Front door of a control cabinet, carrying the operator's controls and keeping out flour and splashes. Datum: middle of the bend line on its outer face; x right, heights along the face.

- The frame is 752 wide, runs 773 down from the datum and 330 up, and leans back 19° above it. A foam strip on it, 6 thick and 16 wide, is centred 364 either side, 766 down and 321 up, and wants pressing in by a third. The frame's face lies 28 behind the door's.
- Two lift-off hinges: axis at x = -374.5, 75 and 695 down. Opens 190°.
- Isolator neck 30 at (281, -265); lock barrel 19, 16 over flats, at (323, -156).
- A control plate, 670 × 282, covers the slope. Behind it need room: key switch at (-10, 233), and buttons, lamps and stop button from x = 125 to 300 at 233. Service openings 200 × 170 at (-179, 160) and 40 × 90 at (287, 110).
- Nine M4 clinch nuts in the slope hold the control plate and the covers on it: at (-310, 116), (-310, 204), (-223, 45), (-223, 275), (-48, 45), (-48, 160), (-48, 275), (39, 228) and (81, 228). Two 3.9 tapping screws from behind, at (287, 35) and (287, 185), hold the card cover.
- Earth stud M6 at (-20, 80). Three cable saddles inside, each on an M6 screw, at (-224, -183), (-121, -183) and (110, -150).

20 a year.

The seal decides the depth. Foam of 6 mm pressed by a third leaves 4, so with 28 mm to the frame the rim must be 24 deep. I fold 24 mm flanges round all edges; their rims meet the foam within its width, and they stiffen a large, thin sheet.

The door is one blank of 2 mm DC01, laser-cut and bent, 736 mm wide, 770 below the bend and 320 above. A single 19° bend replaces a seam across the front. The side flanges must stop short of that bend, and all flanges short of the corners; these gaps are too wide for a bead alone, about 8 mm across at the corners, and at the bend 11 mm by the outer face, narrowing to 3 at the rim. So filler pieces of 2 mm sheet are welded in, flush with the rim, and ground before powder coating.

On the slope the control plate locates the devices, so the door only needs clearance: one window of 194 × 50 mm for the row and one of 44 × 54 for the key switch. The lock's hole keeps its flats, so the barrel can't turn.

The part in CadQuery (millimetres):

```python
"""Door. The brief's datum lies at (0, 30, 1245) here; z is up, and the outer face looks toward -y."""

import math
import cadquery as cq


class DOOR:
    w, face, deep, bottom, crease, lean, slope = 736, 30, 24, 475, 1245, 19, 320
    lock, isolator = (323, 1089), (281, 980)
    clips = [(-224, 1062), (-121, 1062), (110, 1095)]


class PANEL:
    key, stop = (-10, 233), (284, 233)


class BRIGHT_PLATE:
    at, screws, third = (-179, 160), (262, 230), 44


class BLANK:
    at, screws = (60, 228), 42


class CARD_COVER:
    at, screws = (287, 110), 150


ISOLATOR_NECK = 30
DOOR_STUD = (-20, 80)
CLEAR = {4: 4.5, 6: 6.6}
CLINCH_SHANK = 5.4
EARTH_STUD_D = 6
t = 2


def fold(plane, a, b, angle, t):
    """Bends a sheet that lies on the plane upward along its edge a to b (the metal is on the left).
    Gives the bend and the plane of the next wall: x along the bend from a, y from the bend's end back into the sheet, so that the wall lies at y < 0."""
    start, end = plane.toWorldCoords(a), plane.toWorldCoords(b)
    along = (end - start).normalized()
    edge = cq.Plane(start, along, plane.zDir)
    bend = (
        cq.Workplane(cq.Plane(start, along, edge.yDir * -1))
        .rect(math.dist(a, b), t, centered=False)
        .revolve(angle, (0, 2 * t, 0), (-1, 2 * t, 0))
    )
    wall = (
        cq.Workplane(edge)
        .transformed(rotate=(-angle, 0, 0), offset=(0, 0, 2 * t))
        .transformed(offset=(0, 0, -2 * t))
        .plane
    )
    return bend, wall


def flange(plane, a, b, height, t, angle=90):
    """A plain flange on the edge a to b; its height is measured outside, from the sheet's far face."""
    bend, wall = fold(plane, a, b, angle, t)
    length = math.dist(a, b)
    return bend.union(
        cq.Workplane(wall).moveTo(length / 2, t - height / 2).rect(length, height - 2 * t).extrude(t)
    )


def shifted(points, at):
    return [(x + at[0], y + at[1]) for x, y in points]


BEND_BACK = 2 * t * math.tan(math.radians(DOOR.lean / 2))  # from the crease to where its bend begins

BRIGHT_X, BRIGHT_Y = (v / 2 for v in BRIGHT_PLATE.screws)
BRIGHT_SCREWS = shifted(
    [
        (BRIGHT_X, 0),
        (BRIGHT_X, -BRIGHT_Y),
        (-BRIGHT_PLATE.third, -BRIGHT_Y),
        (-BRIGHT_X, -BRIGHT_PLATE.third),
        (BRIGHT_X, BRIGHT_Y),
        (-BRIGHT_PLATE.third, BRIGHT_Y),
        (-BRIGHT_X, BRIGHT_PLATE.third),
    ],
    BRIGHT_PLATE.at,
)
BLANK_SCREWS = shifted([(-BLANK.screws / 2, 0), (BLANK.screws / 2, 0)], BLANK.at)
CARD_SCREWS = shifted([(0, -CARD_COVER.screws / 2), (0, CARD_COVER.screws / 2)], CARD_COVER.at)
PANEL_WINDOWS = [((200, 170), BRIGHT_PLATE.at), ((40, 90), CARD_COVER.at)]

# Its corners and the slots at the crease are welded shut and ground
half = DOOR.w / 2 - 2 * t
low, top, long, gap = DOOR.bottom + 2 * t, DOOR.crease - BEND_BACK, DOOR.slope - BEND_BACK - 2 * t, 5
face = cq.Plane((0, DOOR.face, 0), (-1, 0, 0), (0, 1, 0))
bend, slope = fold(face, (half, top), (-half, top), DOOR.lean, t)

door = (
    cq.Workplane(face)
    .moveTo(0, (top + low + t) / 2)
    .rect(2 * half, top - low - t)
    .extrude(t)
    .union(cq.Workplane(face).moveTo(0, low + t / 2).rect(2 * (half - t), t).extrude(t))
    .union(bend)
    .union(cq.Workplane(slope).moveTo(half, (t - long) / 2).rect(2 * half, long - t).extrude(t))
    .union(cq.Workplane(slope).moveTo(half, t / 2 - long).rect(2 * (half - t), t).extrude(t))
)
for plane, a, b in (
    (face, (t - half, low), (half - t, low)),
    (face, (half, low + t), (half, top - gap)),
    (face, (-half, top - gap), (-half, low + t)),
    (slope, (t, -long), (2 * half - t, -long)),
    (slope, (0, -gap), (0, t - long)),
    (slope, (2 * half, t - long), (2 * half, -gap)),
):
    door = door.union(flange(plane, a, b, DOOR.deep, t))

# Outer faces of the door, seen from the front
front = cq.Plane((0, DOOR.face, 0), (1, 0, 0), (0, -1, 0))
sloped = cq.Plane((0, DOOR.face, DOOR.crease), (1, 0, 0), (0, -1, 0)).rotated((-DOOR.lean, 0, 0))

for plane, d, at in (
    (front, ISOLATOR_NECK + 0.3, [DOOR.isolator]),
    (front, CLEAR[6], DOOR.clips),
    (sloped, CLINCH_SHANK, BRIGHT_SCREWS + BLANK_SCREWS),
    (sloped, CLEAR[4], CARD_SCREWS),
    (sloped, EARTH_STUD_D, [DOOR_STUD]),
):
    door = door.cut(cq.Workplane(plane).pushPoints(at).circle(d / 2).extrude(-t))

lock_hole = (
    cq.Workplane(front)
    .moveTo(*DOOR.lock)
    .circle(19.2 / 2)
    .extrude(-t)
    .intersect(cq.Workplane(front).moveTo(*DOOR.lock).rect(20, 16.2).extrude(-t))
)
door = door.cut(lock_hole)

for (w, h), at in [*PANEL_WINDOWS, ((194, 50), (216, PANEL.stop[1])), ((44, 54), PANEL.key)]:
    window = (
        cq.Workplane(sloped)
        .moveTo(*at)
        .rect(w, h)
        .extrude(-t)
        .edges(cq.selectors.ParallelDirSelector(sloped.zDir))
        .fillet(6)
    )
    door = door.cut(window)

result = door
```
